A toy's remote control gets a dark blue inlay on its face, as decoration that a child can also feel.

1. It lies in a recess 0.5 mm deep in the upper shell. The recess is 21.5 mm long and widens from 9.3 mm at the tail (y -13) to 13.3 mm near the key (y 8.4).
2. The shell is 1.5 mm thick beside the recess and 1.0 mm under it.
3. Two holes, 2.2 mm across, go through the recess on its centre line at y -10.2 and y 4.6.
4. Wires pass inside, 1.7 mm below the shell.
5. It is within a small child's reach and must not come off, even if an edge is picked at. No loose fasteners are allowed.
6. 100,000 a year.

An inlay that must never come loose, without fasteners, points to studs that are melted over inside the shell. ABS stakes cleanly and takes the colour right through.

The plate is 1.2 mm thick. It fills the 0.5 mm recess and stands 0.7 mm proud, enough to feel. Its sides lean in by 3° and the top edge is rounded by 0.3 mm, so a fingernail finds little to pull on; the lower edge is hidden in the recess.

Two 2 mm studs go through the 2.2 mm holes. Hot tooling forms each end into a head 3.4 mm across and 0.8 mm high. The head is wider than the hole by 0.6 mm all round and stays clear of the wires, 1.7 mm below the shell. The studs are moulded plain, longer by the volume of the head, so the plate leaves a simple two-part tool.

The part in build123d (millimetres):

```python
"""Remote insert."""

import math
from build123d import *

X, Y, Z = Vector(1, 0, 0), Vector(0, 1, 0), Vector(0, 0, 1)
PLAN = (X, Y, Z)


def both_sides(*corners):
    """A symmetric outline from the corners of its +x half."""
    return [*corners, *((-u, *rest) for u, *rest in reversed(corners) if u)]


WALL = 1.5
DRAFT = 1.5
REMOTE_TOP = 8.6
REMOTE_INSERT = both_sides((4.6, -13, 2), (6.6, 8.4, 0.6))
REMOTE_INSERT_Z, REMOTE_INSERT_PEGS = REMOTE_TOP - 0.5, (4.6, -10.2)


def slope(degrees):
    return math.tan(math.radians(degrees))


def spot(axes, a, b, c):
    return axes[0] * a + axes[1] * b + axes[2] * c


def outline(axes, corners, level, inset=0.0):
    """A polygon with rounded corners (u, v, radius), drawn so much further in."""
    points = [Vector(u, v) for u, v, _ in corners]
    turn = math.copysign(1, sum(a.cross(b).Z for a, b in zip(points, points[1:] + points[:1])))
    ways = [((p - points[k - 1]).normalized(), (points[(k + 1) % len(points)] - p).normalized()) for k, p in enumerate(points)]
    points = [p + Z.cross(a + b) * (turn * inset / (1 + a.dot(b))) for p, (a, b) in zip(points, ways)]
    bends = [math.atan2(a.cross(b).Z, a.dot(b)) for a, b in ways]
    legs = [r and max(r - inset * math.copysign(1, bend * turn), 0.2) * math.tan(abs(bend) / 2) for (_, _, r), bend in zip(corners, bends)]
    fits = [min(1, 0.98 * (p - points[k - 1]).length / (legs[k] + legs[k - 1] or 1e-9)) for k, p in enumerate(points)]
    path = []
    for k, (p, (a, b)) in enumerate(zip(points, ways)):
        leg = legs[k] * min(fits[k], fits[(k + 1) % len(points)])
        flat = [p - a * leg, p + (b - a).normalized() * (leg * math.tan(abs(bends[k]) / 4)), p + b * leg] if leg else [p]
        path.append([spot(axes, q.X, q.Y, level) for q in flat])
    edges = []
    for here, then in zip(path, path[1:] + path[:1]):
        edges += [Edge.make_three_point_arc(*here)] if len(here) > 1 else []
        edges.append(Edge.make_line(here[-1], then[0]))
    return Wire(edges)


def prism(axes, corners, start, end, draft=DRAFT, inset=0.0, edge=0.0):
    """An outline drawn out from start to end, narrowing by its draft, with the far edge rounded."""
    solid = Solid.make_loft([outline(axes, corners, start, inset), outline(axes, corners, end, inset + abs(end - start) * slope(draft))], ruled=True)
    if edge > 0:
        solid = solid.fillet(edge, solid.faces().sort_by(lambda f: abs(f.center().dot(axes[2]) - end))[0].edges())
    return solid


def turned(at, way, *profile):
    """A solid of revolution from its (radius, distance) pairs along the way."""
    at, out = Vector(at), way.cross(Vector(3, 5, 7)).normalized()
    points = [at + out * r + way * s for r, s in ((0, profile[0][1]), *profile, (0, profile[-1][1]))]
    return Solid.revolve(Face(Wire.make_polygon(points)), 360, Axis(at, way))


staked = True

seat = REMOTE_TOP - WALL
tip = [(1, seat), (1.7, seat), (1.7, seat - 0.8)] if staked else [(1, seat - 0.8 * 1.7 ** 2)]
with BuildPart() as insert:
    add(prism(PLAN, REMOTE_INSERT, REMOTE_INSERT_Z, REMOTE_TOP + 0.7, 3, edge=0.3))
    add([turned((0, y, 0), Z, (1, REMOTE_TOP), *tip) for y in REMOTE_INSERT_PEGS])

result = insert.part
```
